A door handle has a hidden catch inside its sealed base. It is moved from outside in two places, by a tool and by a padlock plunger, each through a small pin that must keep water out.

Datum: the inner mouth of the pin's bore; positive outward.
- Bore 6.52 mm, at least 6.7 mm long on its axis. The tool's bore opens in a sloping flank and is 1.5 mm shorter along its top. The pin must not stand out of it.
- The catch waits 1.3 mm inside the mouth. The pin moves it by pushing inward 3.3 mm.
- In one place the pin pushes the catch endwise. In the other it slides on a 45° ramp, and a wall supports it sideways.
- The catch's spring resists with 14 to 25 N and returns the pin.
- The pin must not fall out.
- Seal: O-ring 4 × 1.5 mm, greased. It must stay in the bore over the whole stroke; IP65.
- 40,000 a year.

Loads of some 25 N are small, so a moulded pin in PA6-GF30 will do, and one shape serves both places.

The shank is 6.4 mm across and 7.6 mm long with its head, so on the axis its outer end stays 0.4 mm inside the bore. In the bare sloping flank its upper edge stands out by about 1 mm, which misses the brief. A shorter pin is no cure: its groove ends 5.4 mm from the inner mouth, and the top of the bore already at 5.2 mm. So the base's designer is asked for a collar round the tool's bore, 1.5 mm long at the top and 1.8 mm thick. With it the bore is 6.7 mm long all round, and the pin's whole end lies 0.4 mm inside it. The head is 7.2 mm wide, wider than the bore, and keeps the pin in. Its edge is a 45° cone, which touches the ramp along a line instead of digging in with a corner.

The groove is 2 mm wide and 4.1 mm across at its floor. That leaves 1.21 mm for a 1.5 mm ring, a squeeze of 19%. It sits as far out as the stroke asks: with the pin pushed in by 3.3 mm, the groove's inner edge is still 0.1 mm inside the bore.

The mould parts along the pin's axis, so groove and head need no slides. The price is a seam across the groove's floor, which must be kept free of flash. The gate is on the outer end.

CAD program (FreeCAD, mm):

```python
"""Push pin. Lifts the catch and keeps the water out: one is pushed by a tool from below, the other by the plunger; both run in silicone grease.
Drawn along Y, which points outward. The origin is the middle of the head's inner face, 1.3 inside the inner mouth of the bore"""

from math import radians, tan
import FreeCAD as App
import Part
from FreeCAD import Vector

PUSH_D, PUSH_L, PUSH_HEAD, PUSH_HEAD_T, PUSH_SEAL, RAMP = 6.4, 7.6, 7.2, 1.3, 5.7, 45  # the two sealed pins that push the catch
PUSH_FACE = PUSH_HEAD / 2 - tan(radians(RAMP))


def outline(*corners):
    """A polygon of corners (x, y)."""
    points = [Vector(x, y, 0) for x, y in corners]
    return Part.Face(Part.makePolygon(points + points[:1]))


r, head = PUSH_D / 2, PUSH_HEAD / 2
profile = outline((0, 0), (PUSH_FACE, 0), (head, 1), (head, PUSH_HEAD_T), (r, PUSH_HEAD_T), (r, PUSH_SEAL - 1), (r - 1.15, PUSH_SEAL - 1),
                  (r - 1.15, PUSH_SEAL + 1), (r, PUSH_SEAL + 1), (r, PUSH_L), (0, PUSH_L))
pin = profile.revolve(Vector(0, 0, 0), Vector(0, 1, 0), 360)

result = pin
Part.show(result)
```
